This plate carries one side's drives in a walking combat robot. Left and right need one each: two a year. Keep it light.

Places are (x, z) in mm, x rearward from the weapon's axis, z up from the floor; angles run from +x toward +z.
- Flanged bearings: 19 mm at (174.1, 102.0); 13 mm at (228, 56) and (340, 56).
- Gearheads, 37 mm across, 12 mm pilot, three M3 screws on a 31 mm circle: (209.1, 88.6), first screw at -21 degrees; (284, 97.2), first at 30.
- Idler shafts, 5 mm spigots 2.5 mm long: (257.7, 82.8), (310.3, 82.8).
- Cross bars, 6 mm ends: (153, 72), (208, 114).
- Floor bars, M4: (204, 34), (255, 34), (356, 34).
- Fittings, M3 clearance: (367, 77), (361, 94), (322.0, 112.4), (375.1, 81.4).
- Switch bracket, M3 threads: (240, 105.5), (252, 105.5).

Load: 0.3 kN at the 19 mm bearing.

Gears run between these centres, so the places of the holes matter more than anything else. I rout the plate from 3 mm 7075 and ream bearing seats, pilots, spigot holes and bar holes in the same set-up.

Three millimetres takes the 2.5 mm spigots with 0.5 mm to spare. The large bearing presses on its seat with 300 / (19 x 3) = 5 MPa, which is little.

To save mass the plate is a truss. Struts 6 mm wide join round bosses, which leave 6 mm of metal round the 19 mm seat and 4.5 mm round the 13 mm ones. Each gearhead gets a 40 mm boss, wide enough for its screw circle, and a broad 18 mm strut ties the weapon's bearing to its motor. Inside corners have a 1.6 mm radius for a 3 mm cutter.

Every hole is in both plates, so one part serves left and right.

The model, in CadQuery:

```python
"""Inner frame, drawn flat: x is the brief's x, y is the brief's z, and the thickness runs along the model's z."""

import math
import cadquery as cq


def polar(radius, angle, start=(0, 0)):
    return start[0] + radius * math.cos(math.radians(angle)), start[1] + radius * math.sin(math.radians(angle))


def heading(a, b):
    return math.degrees(math.atan2(b[1] - a[1], b[0] - a[0]))


def apex(a, from_a, b, from_b, hand):
    """The point at these distances from a and b, to the left (1) or right (-1) of the line a to b."""
    span = math.dist(a, b)
    return polar(from_a, heading(a, b) + hand * math.degrees(math.acos((from_a**2 + span**2 - from_b**2) / (2 * from_a * span))), a)


CLEAR = {3: 3.4, 4: 4.5}
SEAT = 0.01
PLATE = 3
CORNER = 1.6  # inside corners of routed plates, for a 3 mm cutter
CRANK_BEARING = (6, 13, 5, 15, 1.1, 8.2)  # F686ZZ
SHAFT_BEARING = (10, 19, 5, 21, 1, 12.9)  # F6800ZZ
CRANK_SEAT, SHAFT_SEAT = CRANK_BEARING[1] - SEAT, SHAFT_BEARING[1] - SEAT  # N7
ROTOR = (0, 162)
CHAIN_PITCH = 6.35
CHAIN_LINKS = 72
SPROCKET_TEETH = 14
CHAIN_RUN = (CHAIN_LINKS - SPROCKET_TEETH) / 2
BOOM_LENGTH, BOOM_SLOPE = CHAIN_RUN * CHAIN_PITCH, -19


def on_boom(along, across):
    return polar(across, BOOM_SLOPE + 90, polar(along, BOOM_SLOPE, ROTOR))


ARM_SHAFT = on_boom(BOOM_LENGTH, 0)
BEARING_BOSS_R = 15.5
LOW_TIE = (153, 72)
HIGH_TIE = (208, 114)
TIES = (LOW_TIE, HIGH_TIE)
TIE_D = 6
FRAME_W = 6
NODE_R = 6
CRANK_BOSS_R = 11
MOTOR_BOSS_R = 20
BAR = 8
FLOOR_BARS = ((204, 34), (255, 34), (356, 34))
TAIL = (367, 77)
PILOT_D = 12
MOTOR_BOLT_R = 15.5
MODULE = 1
LEG_PINION_TEETH = 20
LEG_GEAR_TEETH = 40
ARM_PINION_TEETH = 15
ARM_GEAR_TEETH = 60
ARM_MOTOR_ANGLE = -21
ARM_MOTOR = polar(MODULE * (ARM_PINION_TEETH + ARM_GEAR_TEETH) / 2, ARM_MOTOR_ANGLE, ARM_SHAFT)
LEG_FIRST_BOLT, ARM_FIRST_BOLT = 30, ARM_MOTOR_ANGLE  # so that a key passes the gears
CRANKS = ((228, 56), (340, 56))
GROUND_LINK = MODULE * LEG_GEAR_TEETH
GROUND_ANGLE = 42
PIVOTS = (polar(GROUND_LINK, GROUND_ANGLE, CRANKS[0]), polar(GROUND_LINK, 180 - GROUND_ANGLE, CRANKS[1]))
LEG_MOTOR = apex(PIVOTS[0], MODULE * (LEG_PINION_TEETH + LEG_GEAR_TEETH) / 2, PIVOTS[1], MODULE * (LEG_PINION_TEETH + LEG_GEAR_TEETH) / 2, 1)
SPIGOT_D = 5
TRAY_T = 1.5
TRAY_X = (198, 362)
TRAY_BEND_R = 3
TRAY_Z = FLOOR_BARS[0][1] + BAR / 2
TRAY_WALLS = ((40, 30), (70, 46))  # angle and length of the nose and tail walls
SWITCH_AT = (246, 71, 91)
BRACKET_SCREWS = [(SWITCH_AT[0] + hand * 6, 105.5) for hand in (-1, 1)]


def on_wall(along, out):
    """A place up the tray's tail wall from its bend, and out from its outer face."""
    angle, radius = TRAY_WALLS[1][0], TRAY_BEND_R + TRAY_T
    return polar(along, angle, polar(radius + out, angle - 90, (TRAY_X[1], TRAY_Z + radius)))


WALL = TRAY_WALLS[1][1]
HOOD_R = 10
HOOD_SCREW_AHEAD = 56
HOOD_SCREW_BELOW = 5
HOOD_NODES = (on_wall(WALL + HOOD_R - BAR / 2, -HOOD_R - HOOD_SCREW_AHEAD), on_wall(WALL - HOOD_SCREW_BELOW, -TRAY_T - BAR / 2))
ANTENNA = (361, 94)


def lattice(struts, bosses):
    """A truss plate's outlines: struts (width, point, point, ...) between round bosses {point: radius}, with routed corners."""
    web = cq.Workplane("XY")
    for point, radius in bosses.items():
        web = web.union(cq.Workplane("XY", origin=(*point, 0)).circle(radius).extrude(PLATE))
    for width, *points in struts:
        for a, b in zip(points, points[1:]):
            strut = (
                cq.Workplane("XY")
                .box(math.dist(a, b), width, PLATE, centered=(True, True, False))
                .rotate((0, 0, 0), (0, 0, 1), heading(a, b))
                .translate(((a[0] + b[0]) / 2, (a[1] + b[1]) / 2, 0))
            )
            web = web.union(strut)
    return eased(web.faces("<Z").val())


def eased(face, radius=CORNER):
    """The face's outlines with inside corners rounded; gaps too small for the cutter stay solid."""
    windows = [w for w in face.innerWires() if cq.Face.makeFromWires(w).Area() > 1.2 * radius * w.Length() / 2 + 6]
    outline = face.outerWire().offset2D(radius)[0].offset2D(-radius)[0]
    openings = [w.offset2D(-radius)[0].offset2D(radius)[0] for w in windows]
    return cq.Workplane("XY").newObject([outline, *openings]).toPending()


def holes(diameters):
    """The outlines of round holes {point: diameter}."""
    circles = cq.Workplane("XY")
    for point, d in diameters.items():
        circles = circles.moveTo(*point).circle(d / 2)
    return circles


def motor_bolts(centre, first):
    return [polar(MOTOR_BOLT_R, first + 120 * k, centre) for k in range(3)]


LEG_MOTOR_BOLTS, ARM_MOTOR_BOLTS = motor_bolts(LEG_MOTOR, LEG_FIRST_BOLT), motor_bolts(ARM_MOTOR, ARM_FIRST_BOLT)
FRAME_HOLES = {
    ARM_SHAFT: SHAFT_SEAT, TAIL: CLEAR[3],
    **dict.fromkeys(TIES, TIE_D), **dict.fromkeys(CRANKS, CRANK_SEAT), **dict.fromkeys(PIVOTS, SPIGOT_D),
}
INNER_HOLES = {
    **FRAME_HOLES, LEG_MOTOR: PILOT_D, ARM_MOTOR: PILOT_D, **dict.fromkeys(BRACKET_SCREWS, 3),
    **dict.fromkeys(FLOOR_BARS, CLEAR[4]), **dict.fromkeys((ANTENNA, *HOOD_NODES, *LEG_MOTOR_BOLTS, *ARM_MOTOR_BOLTS), CLEAR[3]),
}


def plate(outline, drilled, thickness=PLATE):
    return outline.extrude(thickness).cut(holes(drilled).extrude(thickness))


FRAME_BOSSES = {ARM_SHAFT: BEARING_BOSS_R, **dict.fromkeys(CRANKS, CRANK_BOSS_R), **dict.fromkeys((LOW_TIE, HIGH_TIE, TAIL, *PIVOTS), NODE_R)}

keel = (LEG_MOTOR[0], CRANKS[0][1])
struts = [
    (FRAME_W, LOW_TIE, ARM_SHAFT, HIGH_TIE, LEG_MOTOR, HOOD_NODES[0], ANTENNA, HOOD_NODES[1], TAIL, FLOOR_BARS[2], CRANKS[1], CRANKS[0], FLOOR_BARS[0], LOW_TIE),
    (FRAME_W, LOW_TIE, ARM_MOTOR, CRANKS[0], PIVOTS[0], keel, PIVOTS[1], CRANKS[1], TAIL),
    (FRAME_W, HIGH_TIE, ARM_MOTOR, PIVOTS[0], LEG_MOTOR, PIVOTS[1], HOOD_NODES[0]),
    (FRAME_W, CRANKS[0], FLOOR_BARS[1], keel),
    (3 * FRAME_W, ARM_SHAFT, ARM_MOTOR),
]
bosses = {
    **FRAME_BOSSES, LEG_MOTOR: MOTOR_BOSS_R, ARM_MOTOR: MOTOR_BOSS_R,
    **dict.fromkeys((ANTENNA, *FLOOR_BARS), NODE_R), **dict.fromkeys((*HOOD_NODES, *BRACKET_SCREWS), NODE_R - 1),
}

result = plate(lattice(struts, bosses), INNER_HOLES)
```
